Weather flap over a charger's vehicle socket. It is lifted with one finger and falls shut by spring.

Datum: socket axis, y up, z from the wall, flap shut.

- Recess in the cover: equilateral triangle, side 102 mm, top edge at y 29.5, point down. The flap's face is level with the corners: z 130 upper left, 122 at the others. The recess's floor is at z 115; from there its sides open outward by 1 degree.
- Hinge pin: 3 mm, along x at y 38.5, z 115.5, behind the cover. Way in: a slot 36.5 mm wide, its upper edge at y 29.5, z 120. This edge also stops the flap at about 90 degrees. Behind the slot, the lid of the electronics lies at z 99.
- Torsion spring round the pin at x below -1.5, its 9 mm leg lying on a face 3 mm from the axis: 121 N·mm shut, 275 open.
- Foam ring, 3 mm thick, glued to the flap and closing on the socket's rim at z 116. The socket's well is 51.8 across, flat at y 18.9, with a 2.5 mm wall, bevelled inside at the mouth, which leaves a flat rim 1.2 mm wide; the foam reaches from 0.4 inside the well's edge to 2.6 outside it. To be squeezed to 2.25.
- With a plug in, the flap rests on its grip.
- Under 10 N to open; sun, rain, -30 to +50 °C.

The pin lies behind the cover, so the flap hangs on a curved neck that swings round the recess's edge. The neck has an inner radius of 13.6 mm, is 3.1 mm thick and 36 mm wide. Its heel takes the spring's leg, and meets the slot's edge at 91 degrees.

Glass-filled PBT is stiff enough for this hook and takes up little water, so the gap along the lower sides, 0.75 to 1.1 mm, stays open. It is moulded with slides from both sides for neck and pin hole. The hole is 3.2 mm, and the knuckle bears on 19 mm of pin.

The plate is 2.5 mm thick. Its top edge is bevelled to swing clear of the cover. The point is cut off at y -40.5 and bevelled for a fingertip. That is 79 mm from the pin, so 275 N·mm takes 3.5 N.

Inside, a raised ring at z 118.25 backs the foam. Two narrow skids near the tip ride on the plug's grip.

The part in build123d (millimetres):

```python
"""Flap."""

from math import asin, atan2, degrees, hypot, radians, tan
from build123d import *

DEPTH = 130
T = 2.5
RIB = 1.6
DRAFT, RIB_DRAFT = 1, 0.5
CORNER_R = T / 2
EDGE_Y = 29.5
CORNERS = [Vector(0, -2 * EDGE_Y, z).rotate(Axis.Z, angle) for angle, z in ((-120, DEPTH), (120, 122), (0, 122))]
RIM_Z = 116
WELL_D = 51.8
WELL_FLAT = 18.9
SEAL_SEAT = (0.4, 2.6)
FLAP_SWING = 91
FLAP_GAP = 0.6
FLAP_TOP_GAP = 1.8
FLAP_R, FLAP_END, FLAP_LAND = 3.5, -40.5, 1  # its tip is cut off and bevelled, for a finger
SKID_PITCH, SKID_L, SKID_Z = 5, 9, 115.5
HINGE_Y = 38.5
HINGE_Z = 115.5
HINGE_D = 3
HINGE_L = 60
NECK_W, NECK_R, NECK_T, KNUCKLE_X, SLOT_Z = 36, 13.6, 3.1, -1, 120  # inside the cover
SEAL_T, SEAL_SQUEEZE = 3, 0.75  # soft foam, which gives a quarter at 9 kPa
SEAL_Z = RIM_Z - SEAL_SQUEEZE
LEG_SEAT = 3  # from the hinge's axis to the faces that the spring's legs press on
HEEL = LEG_SEAT - (NECK_W / 2 - KNUCKLE_X) * tan(radians(RIB_DRAFT))
STOP = (HINGE_Y - EDGE_Y, SLOT_Z - HINGE_Z)
HEEL_ANGLE = degrees(atan2(STOP[1], STOP[0]) + asin(HEEL / hypot(*STOP))) - FLAP_SWING  # from straight down, flap shut


def disc(d):
    return Face(Wire.make_circle(d / 2))


def outline(points, r=0):
    face = Face(Wire.make_polygon(points))
    return face.fillet_2d(r, face.vertices()) if r else face


def rect(w, h, r=0, x=0, y=0):
    return outline([(x + i * w / 2, y + j * h / 2) for i, j in ((-1, -1), (1, -1), (1, 1), (-1, 1))], r)


def grown(face, by):
    return Face(face.outer_wire().offset_2d(by))


def dee(by=0, d=WELL_D, flat=WELL_FLAT):
    """The Type 2 outline, flat up."""
    return (disc(d + 2 * by) - rect(2 * d, d, y=flat + by + d / 2)).face()


def dee_ring(inner, outer):
    return (dee(outer) - dee(inner)).face()


def prism(face, z0, z1, angle=DRAFT):
    """A drafted extrusion: true to size at z0, narrower toward z1."""
    base = Plane((0, 0, z0), z_dir=(0, 0, z1 - z0))
    solid = Solid.extrude(Pos(0, 0, z0) * face, (0, 0, z1 - z0))
    return solid.draft([f for f in solid.faces() if abs(f.normal_at().Z) < 0.5], base, angle) if angle else solid


def pad(face, z0, z1, angle=DRAFT):
    add(prism(face, z0, z1, angle))


def blend(solid, r=CORNER_R):
    """Adds a wall or boss that is sunk into the piece, and rounds the inside corners where they meet."""
    add(solid)
    fillet(edges(Select.NEW), r)


def facet(a, b, c):
    normal = (Vector(b) - Vector(a)).cross(Vector(c) - Vector(a))
    return Plane(a, z_dir=normal if normal.Z > 0 else -normal)


def triangle(taller=0):
    left, right, tip = (Vector(p.X, p.Y) for p in CORNERS)
    return outline([tip + (p - tip) * (1 + taller / (3 * EDGE_Y)) for p in (left, tip, right)])


def along_edge(gap, lean):
    """A plane along the triangle's top edge and so far inside it, facing its tip."""
    return Plane(CORNERS[0] - (0, gap), z_dir=(CORNERS[1] - CORNERS[0]).cross(Vector(0, lean, 1)))


TRIANGLE = triangle()
FLAP_PLANE = facet(*CORNERS)
FLAP_TOP_EDGE = [along_edge(FLAP_TOP_GAP, 0), along_edge(FLAP_TOP_GAP - 1, 1)]
FLAP_BEVEL = Plane(FLAP_PLANE.offset(-FLAP_LAND).intersect(Axis((0, FLAP_END, 0), (0, 0, 1))), z_dir=(CORNERS[0] - CORNERS[1]).cross(Vector(0, -1, 1)))

across = Plane((0, HINGE_Y, HINGE_Z), (0, -1, 0), (-1, 0, 0))  # x hangs down, y points out of the wall
outer = NECK_R + NECK_T
with BuildSketch() as neck:
    Circle(outer)
    Circle(NECK_R, mode=Mode.SUBTRACT)
    with Locations(Rot(0, 0, HEEL_ANGLE) * Pos(0, -HEEL - NECK_T)):
        Rectangle(NECK_R + 1, NECK_T, align=Align.MIN)
        Rectangle(outer, 2 * outer, align=Align.MIN, mode=Mode.INTERSECT)
    fillet(neck.vertices().sort_by_distance(Vector(NECK_R, -HEEL).rotate(Axis.Z, HEEL_ANGLE))[:2], CORNER_R)
with BuildSketch() as knuckle:
    with Locations(Rot(0, 0, HEEL_ANGLE) * Pos(0, -0.8)):
        SlotOverall(8, 6.4, rotation=90)
with BuildSketch() as plan:
    add(grown(TRIANGLE, -FLAP_GAP))
    split(bisect_by=Plane.XZ.offset(-FLAP_END), keep=Keep.BOTTOM)
    fillet(plan.vertices(), FLAP_R)
with BuildPart() as flap:
    pad(grown(TRIANGLE, T), RIM_Z, DEPTH + T)
    for plane in (FLAP_PLANE.offset(-T), *FLAP_TOP_EDGE):  # the top edge is bevelled to swing clear of the cover
        split(bisect_by=plane)
    seat = (dee_ring(*SEAL_SEAT) - rect(WELL_D, 2 * outer + 1.2, y=HINGE_Y)).face()  # backs the seal over the socket's rim, clear of the neck
    blend(prism(seat.fillet_2d(T, seat.vertices()), SEAL_Z + SEAL_T, DEPTH, -DRAFT), T / 4)
    with GridLocations(SKID_PITCH, 0, 2, 1):  # skids ride up over the plug's grip
        blend(prism(rect(RIB, SKID_L, y=FLAP_END + 0.5 + SKID_L / 2), SKID_Z, DEPTH, -RIB_DRAFT), T / 4)
    add(prism(plan.face(), SKID_Z, DEPTH), mode=Mode.INTERSECT)
    split(bisect_by=FLAP_BEVEL)
    add(across * prism(neck.face(), -NECK_W / 2, NECK_W / 2, RIB_DRAFT))
    fillet(flap.edges(Select.NEW).sort_by_distance((0, HINGE_Y - outer, SLOT_Z))[0], T / 4)
    add(across * prism(knuckle.face(), -NECK_W / 2, -KNUCKLE_X, RIB_DRAFT))
    split(bisect_by=FLAP_PLANE, keep=Keep.BOTTOM)
    with Locations(across):
        Cylinder(HINGE_D / 2 + 0.1, 3 * HINGE_L, mode=Mode.SUBTRACT)

result = flap.part
```
